- This member ties the two frame rails of a golf trolley together at the front, and carries the bag's lower support and the front wheel's fork.
- Datum: its own middle, x along it.
- Rails: 19 mm round aluminium tubes, centred at x = ±62, square to it and in its plane; welded.
- Fork: two 6 mm plates with 19.3 mm round holes, from x = ±26.5 to ±32.5, slipped over it and welded.
- Bag support: two posts at x = ±8, standing square to the plane of the rails. Each has a flat 10 mm shoulder and an 8 mm spigot 15 mm long, held from below by an M5 screw and a 10 mm washer.
- Load: 150 N from the bag, in any direction, 45.5 mm above the axis.
- Outdoors, wet. 3,000 a year.

The fork plates set a round outside of 19 mm, and welding to the rails suggests the same alloy family, so this is 6061 tube. It is sawn 115 mm long and coped 5 mm deep at each end to sit round the rails.

The posts need flat seats. An 11 mm spot face, 1.6 mm deep, gives a flat 10.5 mm wide for the 10 mm shoulder, with another below for the washer. The seats are then 15.8 mm apart, so the 15 mm spigot stops short and the screw clamps the tube.

That cut fixes the wall. From 4 mm it leaves 2.4 mm; a 2 mm wall would keep only 0.4 mm. A sideways 150 N tips each post with 3.4 N m, which the two walls take at about 26 MPa at most. The 8.2 mm holes go right through, so both walls guide the spigot.

The part in OpenSCAD (millimetres):

```openscad
// Cross tube.

$fn = 96;

RAIL_X = 62;
RAIL_D = 19;
COPE_DEPTH = 5;
CROSS_TUBE_WALL = 4;  // bears the cradle's posts
POST_X = 8;
POST_HOLE = 8.2;
POST_SPOT = [11, 1.6];  // diameter, depth
BOTH = [1, -1];
eps = 1;

CROSS_ROD_LENGTH = 2 * RAIL_X - RAIL_D;
CROSS_TUBE_LENGTH = CROSS_ROD_LENGTH + 2 * COPE_DEPTH;
POST_SEAT = RAIL_D / 2 - POST_SPOT[1];

module ring(outside, bore) {
    difference() {
        circle(d = outside);
        circle(d = bore);
    }
}

// A post's hole through the tube, with a flat seat spotted on either side.
module post_cut() {
    rotate([90, 0, 0])
        cylinder(d = POST_HOLE, h = RAIL_D + 2 * eps, center = true);
    for (side = BOTH)
        translate([0, side * POST_SEAT, 0])
            rotate([-side * 90, 0, 0])
                cylinder(d = POST_SPOT[0], h = 5);
}

difference() {
    rotate([90, 0, 90])
        linear_extrude(CROSS_TUBE_LENGTH, center = true)
            ring(RAIL_D, RAIL_D - 2 * CROSS_TUBE_WALL);

    for (side = BOTH) {
        // cope for the rail
        translate([side * RAIL_X, 0, 0])
            cylinder(d = RAIL_D, h = 2 * RAIL_D, center = true);
        translate([side * POST_X, 0, 0])
            post_cut();
    }
}
```
